- This piece slides in the nose of a rivet tool and pulls two wedge jaws that grip the mandrel.
- Datum: centre of its front face.
- Jaws: 14 mm long, 13° half angle, 2.55 mm tip radius; shut, they stand 0.35 mm out of the front.
- Behind them: a 9.9 mm pusher and a 9.8 mm spring, loaded from the rear.
- Cross pin: 9 mm, axis 53.4 mm from the datum, with a flat 3.5 mm from its axis toward the handle. The pin must not turn in the case.
- Nose bore: at least 13.4 mm; it surrounds up to 35 mm behind the datum.
- Lever walls: 16.6 mm apart round the cross pin.
- A coil spring lies 6.8 mm from the case's axis on the handle side, near the pin.
- Pull: 5 kN, 6.5 kN at worst.
- Number: 100,000 a year.

The jaws try to burst the front while the pin pulls on the rear, so the case is hardened 42CrMo4. It is cold extruded as a tube with its taper and bore open to the rear, then cross drilled, broached, hardened and blackened.

The shank is 13 mm outside and 10.2 mm inside. Its 51 mm² carries 5 kN at 98 MPa. The taper repeats the jaws' 13°, and a 1 mm land lies in front of it. Stress at the taper is higher: an estimated 810 MPa at 5 kN, still to be tested.

The last 18 mm grows to a 16 mm eye that nearly fills the lever. Its walls are 2.9 mm thick where the pin passes through them, against 1.4 mm in the shank, and 5.4 mm of metal remains beyond the hole. A flat 6.5 mm from the axis clears the coil spring.

The cross hole is D-shaped with 0.1 mm of play all round, so the pin cannot turn.

The model, in CadQuery:

```python
"""Jaw case."""

from math import radians, tan
import cadquery as cq

CROSS_D = 9
PIN_PLAY = 0.2
KEY_FLAT = 3.5
CASE_D, CASE_BORE, CASE_REACH, CASE_TOP, CASE_LAND = 13, 10.2, 53.4, 10, 1  # reach: cross pin to front face
CASE_EYE_D, CASE_EYE_L = 16, 18  # thick end that fills the lever, flat toward the handle spring
TAPER = 13  # half angle of case and jaws
JAW_TIP_R = 2.55
JAW_OUT = 0.35
SLOPE = tan(radians(TAPER))
MOUTH_R = JAW_TIP_R + (JAW_OUT + CASE_LAND) * SLOPE


def turned(profile):
    """A solid of revolution about z from (radius, z) points."""
    return cq.Workplane("XZ").polyline(profile).close().revolve(360, (0, 0, 0), (0, 1, 0))


def keyed(diameter, flat):
    """A circle with a flat toward +x."""
    return (
        cq.Sketch()
        .circle(diameter / 2)
        .push([(flat + diameter / 2, 0)])
        .rect(diameter, 2 * diameter, mode="s")
    )


CASE_L = CASE_REACH + CASE_TOP
CASE_EYE_Z = CASE_L - CASE_EYE_L
CASE_TAPER = [(CASE_BORE / 2, CASE_LAND + (CASE_BORE / 2 - MOUTH_R) / SLOPE), (MOUTH_R, CASE_LAND)]
CASE_SHELL = [(MOUTH_R, 0.3), (MOUTH_R + 0.3, 0), (CASE_D / 2 - 0.5, 0), (CASE_D / 2, 0.5), (CASE_D / 2, CASE_EYE_Z - 3), (CASE_EYE_D / 2, CASE_EYE_Z),
              (CASE_EYE_D / 2, CASE_L - 0.5), (CASE_EYE_D / 2 - 0.5, CASE_L), (CASE_BORE / 2, CASE_L)]

eye_flat = (
    cq.Workplane("YZ", origin=(CASE_D / 2, 0, 0))
    .rect(2 * CASE_EYE_D, 3 * CASE_L)
    .extrude(CASE_EYE_D)
)
cross_hole = (
    cq.Workplane("XZ", origin=(0, 0, CASE_REACH))
    .placeSketch(keyed(CROSS_D + PIN_PLAY, KEY_FLAT + PIN_PLAY / 2))
    .extrude(CASE_EYE_D, both=True)
)

result = turned(CASE_SHELL + CASE_TAPER).cut(eye_flat).cut(cross_hole)
```
